We need the moving part of a vacuum pump's exhaust valve. It must cover three outlets, let each compressed charge of gas out and shut again before the next.

It lies on a flat iron seat at the bottom of a 64 × 56 mm recess with 9 mm corners. Datum: midway between two M5 screws that stand 20 mm apart. The recess runs from 9 mm below to 47 mm above it. The outlets are 12 mm holes, 34 mm above, at −20, 0 and 20 mm across.

The same screws hold a stop over it. From 7 mm above the datum the stop curves away at 102 mm radius, through 10°, then runs straight.

At 1,420 rpm with three charges a turn, it beats 71 times a second, for up to eight hours a day. When shut it bears up to 0.16 MPa. Hot oil and gas surround it. We build 3,000 pumps a year.

At 71 beats a second the part must live on low, repeated bending, so it is 0.2 mm stainless spring steel 301. Rolled on to the stop, it is stressed to 190,000 × 0.2 / (2 × 102) = 186 MPa. Shut over a 12 mm hole, it sees about 1.24 × 0.16 × 6² / 0.2² = 180 MPa. A thicker strip would lower the second figure but raise the first.

One plate, 57 × 49 mm, carries all three reeds, so two screws place them together. Two 3 mm slots divide it into fingers 17 mm wide, which overlap the outlets by 2.5 mm at each side and 3 mm at the tip. The slots end in full rounds 9 mm above the screws, close to where the stop begins to curve, so the fingers bend along the curve. The plate clears the recess by at least 3 mm.

It is laser cut, which needs no die, and then polished, because a burr on an edge would start a crack.

CAD program (FreeCAD, mm):

```python
"""Exhaust reed."""

import FreeCAD as App
import Part
from FreeCAD import Vector

PLENUM_Y = 182
OUTLET_PITCH = 20
REED_Z = -50
REED_SCREWS = [(PLENUM_Y + k * OUTLET_PITCH, REED_Z) for k in (-0.5, 0.5)]
REED_T = 0.2
REED_W = 17
REED_ROOT = 9
REED_L = 43
REED_HEEL = 6
REED_SPAN = 2 * OUTLET_PITCH + REED_W
REED_HOLES = [(y - PLENUM_Y, 0) for y, _ in REED_SCREWS]


def finger_slot(x):
    r = (OUTLET_PITCH - REED_W) / 2
    y0 = REED_ROOT + r
    y1 = REED_ROOT + REED_L
    right, left = Vector(x + r, y0, 0), Vector(x - r, y0, 0)
    sides = Part.makePolygon([right, Vector(x + r, y1, 0), Vector(x - r, y1, 0), left])
    root = Part.Arc(left, Vector(x, REED_ROOT, 0), right).toShape()
    return Part.Face(Part.Wire(sides.Edges + [root])).extrude(Vector(0, 0, REED_T))


def reed_blank(fingers):
    blank = Part.makeBox(REED_SPAN, REED_L + REED_HEEL, REED_T, Vector(-REED_SPAN / 2, -REED_HEEL, 0))
    corners = [e for e in blank.Edges if e.BoundBox.ZLength > REED_T / 2]
    blank = blank.makeFillet(6, corners)
    if fingers:
        for x, _ in REED_HOLES:
            blank = blank.cut(finger_slot(x))
    for x, y in REED_HOLES:
        blank = blank.cut(Part.makeCylinder(5.5 / 2, REED_T, Vector(x, y, 0)))
    return blank


reed = reed_blank(True)

result = reed
Part.show(result)
```
